Lift oil about 14.5 mm and wipe it onto a ground shaft: that is the whole task of this part. The shaft is 31 mm across and its surface passes at 25 m/s.

The part stands upright in a tube of 6.5 mm bore, whose floor is 17 mm below the shaft. The floor is 2.5 mm thick and has a 4.3 mm hole through it. Oil stands 2.5 mm above the floor's upper face. On the floor stands a coil spring, 5 mm outside and 4.4 inside, 8 mm long as fitted. It must push the part up against the shaft with 0.4 N and follow as it wears. Nothing may hang below the tube. Plan for 600 a year, plus spares, as users will replace it whenever the spindle is out of its housing.

Felt carries oil upward by itself and wears without harming the shaft. Die cutting from 3 mm sheet suits a wearing part: the outline is flat and needs no further work.

The head is 5.5 wide and 9 long, which fills the space between the 8 mm spring and the shaft. Its diagonal of 6.3 mm slides in the 6.5 bore. Below it the strip narrows to 3 mm. The two shoulders sit on the spring, and the tail hangs through it.

That tail is 3 x 3 mm, 4.24 across its corners, so it passes the 4.3 hole and the 4.4 spring. It is 10.5 long and ends level with the tube's underside, so 5 mm of felt stands in oil. As the head wears, the spring lifts the whole wick and the tail rises with it, which makes the head's wear the thing to check whenever the spindle is out of its housing.

The part in OpenSCAD (millimetres):

```openscad
// Wick. Its shoulders sit on the spring, and its tail hangs through it into the oil.

$fn = 96;

TRACK_D = 31;
TUBE_SEAT = 32.5;
TUBE_HEAD_T = 2.5;
WICK_SPRING_L = 8;
WICK_T = 3;
WICK_W = 5.5;
WICK_HEAD = TUBE_SEAT - TRACK_D / 2 - WICK_SPRING_L;
WICK_TAIL = WICK_SPRING_L + TUBE_HEAD_T;
WICK_SIDE = [[WICK_T / 2, -WICK_TAIL], [WICK_T / 2, 0], [WICK_W / 2, 0], [WICK_W / 2, WICK_HEAD]];
WICK_OUTLINE = concat(WICK_SIDE, [for (i = [len(WICK_SIDE) - 1 : -1 : 0]) [-WICK_SIDE[i][0], WICK_SIDE[i][1]]]);

module wick() {
    rotate([90, 0, 0])
        linear_extrude(height = WICK_T, center = true)
            polygon(WICK_OUTLINE);
}

wick();
```
